A breaker's contact arm and its latch each turn on a short pin fixed in a plastic carrier. One pin should serve both places.

- The carrier has 1.98 mm press-fit holes. They are 5.28 mm deep under the arm and 4.14 under the latch, and open at the far end, where nothing may stick out.
- The arm is 1.52 mm thick with a 2.15 mm hole, and needs 1.72 mm between carrier and retainer.
- The latch is 2.66 mm thick with a 2.2 mm hole, and needs 2.86 mm.
- The pin must keep both from coming off, yet let them turn freely.
- Above them 1.3 mm is free, within a radius of 2.9 mm.
- The arm loads its pin with 17.4 N, the latch with about 14 N, across the pin.
- Two poles use four pins, so 800,000 are needed a year.

Both places need the same length under the head: 5.28 + 1.72 and 4.14 + 2.86 are each 7.0 mm. One pin therefore serves both and ends flush with the carrier.

At 800,000 a year it is cold headed from C10C wire, which forms shank and head without cutting waste, and zinc plated against rust.

The shank is 2 mm in diameter, 0.02 more than the carrier's hole, so it holds by its press fit. The latch is the worse load, as it acts further out: 14 N in the middle of its thickness, 1.43 mm above the carrier. That bends the pin with 14 × 1.43 / 0.785 = 26 MPa, which is little for this steel.

The head is 3.2 mm wide and covers the 2.2 mm hole by 0.5 mm all round. It is 0.7 high, inside the free 1.3. The shank's end is chamfered, to lead it into the tight hole without shaving the plastic.

The part in build123d (millimetres):

```python
"""Pivot pin."""

from math import atan2, cos, degrees, dist, hypot, radians, sin, tan
from build123d import *

def polar(r, angle, centre=(0, 0)):
    return centre[0] + r * cos(radians(angle)), centre[1] + r * sin(radians(angle))


def heading(a, b):
    return degrees(atan2(b[1] - a[1], b[0] - a[0]))


PIN_D = 2
PIN_L = 7


def turn_at(a, b, c):
    return (heading(b, c) - heading(a, b) + 180) % 360 - 180


def outline(*corners):
    """A face through corners (x, y) or (x, y, radius)."""
    marks = []
    for a, b, c in zip(corners[-1:] + corners[:-1], corners, corners[1:] + corners[:1]):
        r, turn = b[2] if len(b) > 2 else 0, turn_at(a, b, c)
        back, inward = r * tan(radians(abs(turn) / 2)), heading(a, b) + turn / 2 + (90 if turn > 0 else -90)
        marks.append([polar(back, heading(b, a), b), polar(hypot(r, back) - r, inward, b), polar(back, heading(b, c), b)])
    arcs = [Edge.make_three_point_arc(*m) for m in marks if dist(m[0], m[2]) > 1e-6]
    lines = [Edge.make_line(m[2], n[0]) for m, n in zip(marks, marks[1:] + marks[:1]) if dist(m[2], n[0]) > 1e-6]
    face = Face(Wire.combine(lines + arcs)[0])
    return face if face.normal_at().Z > 0 else -face


def turned(*corners):
    """A half section (r, z) revolved about z."""
    return Solid.revolve(Plane.XZ * outline(*corners), 360, Axis.Z)


PIN_SECTION = [(0, -PIN_L), (PIN_D / 2 - 0.3, -PIN_L), (PIN_D / 2, 0.4 - PIN_L), (PIN_D / 2, 0), (1.6, 0), (1.6, 0.5), (1.4, 0.7), (0, 0.7)]

with BuildPart() as pin:
    add(turned(*PIN_SECTION))

result = pin.part
```
